Five M8 screws of class 12.9 sit close together in a robot's aluminium shoulder hub, and there are three such groups per robot. Each screw pulls 27 kN. The cast hub stands about 200 MPa under a head, so the heads can't bear on it directly.

From the hub's axis, the screws of one group are at radius 64 mm, at -13°, 0° and 13°, and at radius 51.5, at -8° and 8°. Heads are 13 mm across. The machined floor they stand on ends at radius 73, and the groups repeat every 120°.

The joint holds by friction alone, so the screws must not lose tension as the hub warms and cools. We need 900 pieces a year.

A bare head presses on only 69 mm² round its 9 mm hole, which is 390 MPa, twice what the hub stands. Single washers won't fit: an M8 washer is 16 mm across and the screws are as little as 13.5 mm apart. One plate under all five solves both.

It is a sector of a ring from radius 43 to 72 mm, 42° wide, with 4 mm corners. That keeps it inside the floor's edge and puts metal round every head. About 890 mm² remain after the holes, so five screws make 135,000 / 890 = 152 MPa if the load spreads evenly.

C45 at 3 mm thickness keeps the heads from sinking in. It is laser-cut and tumbled, with five 9 mm holes. Paint stays off the seating faces, because paint under a screw creeps and loses tension.

The model, in build123d:

```python
"""Hub plate."""

import math
from typing import NamedTuple
from build123d import *

PLATE = 3
HUB_FLOOR = 100
SHOULDER_FACE = 74
CLUSTER, CLUSTER_TURNS = [(64, -13), (64, 0), (64, 13), (51.5, -8), (51.5, 8)], (0, 120, 240)  # the shoulder's screws: radius and angle
Z = Vector(0, 0, 1)


def polar(r, angle):
    return r * math.cos(math.radians(angle)), r * math.sin(math.radians(angle))


def outline(points, radius=0):
    """A face through corners (x, y) or (x, y, radius)."""
    if sum(a[0] * b[1] - b[0] * a[1] for a, b in zip(points, [*points[1:], points[0]])) < 0:
        points = points[::-1]
    ends, middles, edges = [], [], []
    for k, p in enumerate(points):
        here, r = Vector(*p[:2]), p[2] if len(p) > 2 else radius
        back, on = ((Vector(*points[(k + i) % len(points)][:2]) - here).normalized() for i in (-1, 1))
        half = math.radians(back.get_angle(on)) / 2
        run = r / math.tan(half)
        ends.append((here + back * run, here + on * run))
        middles.append(here + (back + on).normalized() * (r / math.sin(half) - r))
    for (start, end), middle, (following, _) in zip(ends, middles, ends[1:] + ends[:1]):
        if (end - start).length > 1e-6:
            edges.append(Edge.make_three_point_arc(start, middle, end))
        if (following - end).length > 1e-6:
            edges.append(Edge.make_line(end, following))
    return Face(Wire(edges))


def mirrored(points):
    """A symmetric outline from its upper half."""
    return [*points, *((p[0], -p[1], *p[2:]) for p in reversed(points) if p[1])]


def disc(r, centre=(0, 0)):
    return Face(Wire.make_circle(r, Plane((*centre, 0))))


def turned(points, at=(0, 0, 0), axis=Z):
    """A body of revolution through (radius, height) or (radius, height, corner radius)."""
    return Plane(at, z_dir=axis) * Solid.revolve(Plane.XZ * outline(points), 360, Axis.Z)


METRIC = {3: (0.5, 3.4, 5.5, 2.5), 4: (0.7, 4.5, 7, 3), 5: (0.8, 5.5, 8.5, 4), 6: (1, 6.6, 10, 5), 8: (1.25, 9, 13, 6),
          10: (1.5, 11, 16, 8), 12: (1.75, 13.5, 18, 10), 16: (2, 18, 24, 14)}


class Drilled(NamedTuple):
    """A hole from its mouth: drilled, reamed, flat-bottomed, or tapped over a thread length."""
    at: Vector
    way: Vector
    d: float
    depth: float
    kind: str = "drill"
    thread: float = 0
    fine: float = 0
    point: float = 0.182  # height of the drill's point, in diameters

    @property
    def pitch(self):
        return self.fine or METRIC[self.d][0]

    @property
    def core(self):
        return round(self.d - self.pitch, 2) if self.thread else self.d

    def solid(self):
        r, core, tip = self.d / 2, self.core / 2, 0 if self.kind == "flat" else self.point * self.core
        step = [(r, self.thread), (core, self.thread)] if self.thread else []
        return turned([(0, 0), (r, 0), *step, (core, self.depth), (0, self.depth + tip)], self.at, self.way)


class Bolts(NamedTuple):
    """A set of screws: where their heads bear, the way they go in, and the thickness that they clamp."""
    d: int
    length: int
    seats: list
    way: Vector
    grip: float

    def clear(self, above=0):
        return [Drilled(p - self.way * above, self.way, METRIC[self.d][1], self.grip + above + 0.5) for p in self.seats]

    def sunk(self, deep):
        return [Drilled(p - self.way * deep, self.way, METRIC[self.d][2] + 1, deep, "flat") for p in self.seats]

    def tapped(self, thread=0):
        pitch = METRIC[self.d][0]
        thread = thread or self.length - self.grip + 2 * pitch
        return [Drilled(p + self.way * self.grip, self.way, self.d, thread + 2.5 * pitch, thread=thread) for p in self.seats]

    def places(self, frame):
        return [frame * Plane(p, z_dir=-self.way).location for p in self.seats]

    def on(self, place):
        """The same screws as a piece that stands at that place has them."""
        plane = Plane(place)
        return self._replace(seats=[plane.to_local_coords(p) for p in self.seats], way=plane.to_local_coords(plane.origin + self.way))


def bolts(d, length, plane, points, grip):
    """Screws whose heads bear on the plane, and that go in against its normal."""
    return Bolts(d, length, [plane.from_local_coords(p) for p in points], -plane.z_dir, grip)


def machine(cuts):
    """Takes faces, seats and holes out of the piece that is being built."""
    for seat in (c for c in cuts if not isinstance(c, Drilled)):
        add(seat.solid(), mode=Mode.SUBTRACT)
    for kind in sorted({(c.d, c.kind) for c in cuts if isinstance(c, Drilled)}):
        add([c.solid() for c in cuts if isinstance(c, Drilled) and (c.d, c.kind) == kind], mode=Mode.SUBTRACT)


J2_HUB = bolts(8, 45, Plane.XY.offset(HUB_FLOOR + PLATE), [polar(r, a + turn) for turn in CLUSTER_TURNS for r, a in CLUSTER], HUB_FLOOR + PLATE - SHOULDER_FACE)


def hole(p, d):
    return disc(d / 2, (p[0], p[1]))


def blank(edge, holes):
    """The laser-cut outline with its holes."""
    with BuildSketch() as cut:
        add(edge)
        if holes:
            add(holes, mode=Mode.SUBTRACT)
    return cut.face()


def hub_plate_blank():
    """Spreads the load of five of the shoulder's screws."""
    with BuildSketch() as sector:
        add(blank(disc(72), [disc(43)]))
        add(outline(mirrored([(0, 0), polar(100, 21)])), mode=Mode.INTERSECT)
        fillet(sector.vertices(), 4)
    return blank(sector.face(), [hole(polar(*p), METRIC[J2_HUB.d][1]) for p in CLUSTER])


face = hub_plate_blank()
thick = PLATE
holes = ()

with BuildPart() as plate:
    extrude(face, thick)
    machine(holes)

result = plate.part
```
